A drone's rotor shaft carries the rotor hub on top and a plastic gear below, and turns in two plastic bushes. Datum: the top of the upper bush, z = 0, upward positive.

- Upper bush: bore 2.92 mm, from z = 0 to -4.5. Its lower face takes the lift, 0.45 N, after 0.15 mm of end float.
- Lower bush: bore 2.12 mm, mouth at z = -9.95, floor at z = -13.05.
- Gear: bore 1.92 mm, 4.15 mm long, lower end at z = -9.5. It must be driven without slip.
- Hub: hexagon socket, 2.44 mm across flats, reaching to z = 4. An M1.6 screw enters the shaft's top by 2.1 mm.
- Torque 4.7 N mm, and a 5 N push down.
- The shaft goes in from below with its gear already on.
- 1.2 million a year.

With 1.2 million a year and a collar wider than the rest, turning from bar would waste most of the steel. Cold heading forms the shaft from wire: the shank is extruded to 2 mm, and the 4.4 mm collar is upset while the punch forms the hexagon. C10C is soft enough for that, and 4.7 N mm gives only 4 MPa of torsion in the shank, at the roots of its knurl.

The collar, 0.7 mm thick with its top at z = -4.65, has two jobs. Its upper face carries the lift, and its lower face is the stop that the gear is pressed up to. A straight knurl on the shank below it drives the gear. A plain shank, 0.08 mm wider than the gear's bore, would leave the drive to a press fit that slackens as the plastic creeps. The knurl runs from z = -5.85 to -8.85. Its 20 grooves, 0.13 mm deep from the crests, are rolled, which raises the crests from the shank's 2 mm to 2.1 mm across; it bites into the gear's 1.92 mm bore and ends 1.1 mm clear of the lower bush.

Entry from below sets the order of diameters. The hexagon is 2.4 mm across flats and 2.77 mm across corners, so it passes the bush's bore ahead of the 2.8 mm journal.

The top is drilled 3.4 mm deep and tapped M1.6 for 2.8 mm, more than the screw needs. The foot has a 0.3 mm chamfer to find the lower bush.

The model, in FreeCAD:

```python
"""Rotor shaft. It goes in from below with its crown gear on, so the knurl under the collar passes no bearing."""

import math

import FreeCAD as App
import Part
from FreeCAD import Vector

LEAD_IN = 0.3  # chamfer at the shaft's foot
POD_H = 13.5
COVER_T = 0.95
SHANK_D, JOURNAL_D, COLLAR_D, COLLAR_H, SHAFT_HEX, SHAFT_HEAD = 2, 2.8, 4.4, 0.7, 2.4, 4
KNURL_D, KNURL_L, KNURL_GAP = 2.1, 3, 0.5  # across the crests; length; plain shank between knurl and collar
KNURL_GROOVES, KNURL_DEPTH = 20, 0.13  # rolled from the plain shank: the grooves give the metal for the crests
END_FLOAT = 0.15
HUB_SCREW = 1.6
HUB_TAP_DRILL = 1.25
HUB_TAP_DEPTH = 2.8
HUB_DRILL_DEPTH = 3.4
BUSH_L = 3.6
BUSH_PROUD = 1.7
BUSH_FLANGE_H = 0.9
STEP_FLOOR = 1.2
SHAFT_SHOULDER = POD_H + BUSH_PROUD
SHAFT_FOOT = COVER_T + STEP_FLOOR
COLLAR_Z = SHAFT_SHOULDER - BUSH_L - BUSH_FLANGE_H - END_FLOAT - COLLAR_H
KNURL_FOOT = COLLAR_Z - SHAFT_SHOULDER - KNURL_GAP - KNURL_L  # from the shoulder under the hexagon

Z = Vector(0, 0, 1)


def shaft_profile():
    """Foot, shank with the knurl's crests, collar and journal as (r, z); z = 0 is the shoulder under the hexagon."""
    foot, collar = SHAFT_FOOT - SHAFT_SHOULDER, COLLAR_Z - SHAFT_SHOULDER
    return [(0, foot), (SHANK_D / 2 - LEAD_IN, foot), (SHANK_D / 2, foot + LEAD_IN),
            (SHANK_D / 2, KNURL_FOOT), (KNURL_D / 2, KNURL_FOOT), (KNURL_D / 2, KNURL_FOOT + KNURL_L), (SHANK_D / 2, KNURL_FOOT + KNURL_L),
            (SHANK_D / 2, collar), (COLLAR_D / 2, collar), (COLLAR_D / 2, collar + COLLAR_H),
            (JOURNAL_D / 2, collar + COLLAR_H), (JOURNAL_D / 2, 0)]


def prism(centre, radius, sides, height):
    """Upright regular prism on centre, radius to a corner, one corner towards +x."""
    angles = [2 * math.pi * i / sides for i in range(sides)]
    points = [centre + Vector(radius * math.cos(a), radius * math.sin(a), 0) for a in angles]
    return Part.Face(Part.makePolygon(points + points[:1])).extrude(Z * height)


points = [Vector(r, 0, z) for r, z in shaft_profile() + [(0, 0)]]
shaft = Part.Face(Part.makePolygon(points + points[:1])).revolve(Vector(), Z, 360)
shaft = shaft.rotated(Vector(), Z, 180 / KNURL_GROOVES)  # puts the seam in a groove, so that every crest is one face

# the knurl's grooves, which drive the gear
groove = prism(Vector(KNURL_D / 2, 0, KNURL_FOOT), KNURL_DEPTH, 4, KNURL_L)
shaft = shaft.cut([groove.rotated(Vector(), Z, (i + 0.5) * 360 / KNURL_GROOVES) for i in range(KNURL_GROOVES)])

head = prism(Vector(), SHAFT_HEX / 2 / math.cos(math.pi / 6), 6, SHAFT_HEAD)
shaft = shaft.fuse(head).removeSplitter()

top = Vector(0, 0, SHAFT_HEAD)
shaft = shaft.cut(Part.makeCylinder(HUB_SCREW / 2, HUB_TAP_DEPTH, top, -Z))
shaft = shaft.cut(Part.makeCylinder(HUB_TAP_DRILL / 2, HUB_DRILL_DEPTH, top, -Z))

result = shaft
Part.show(result)
```
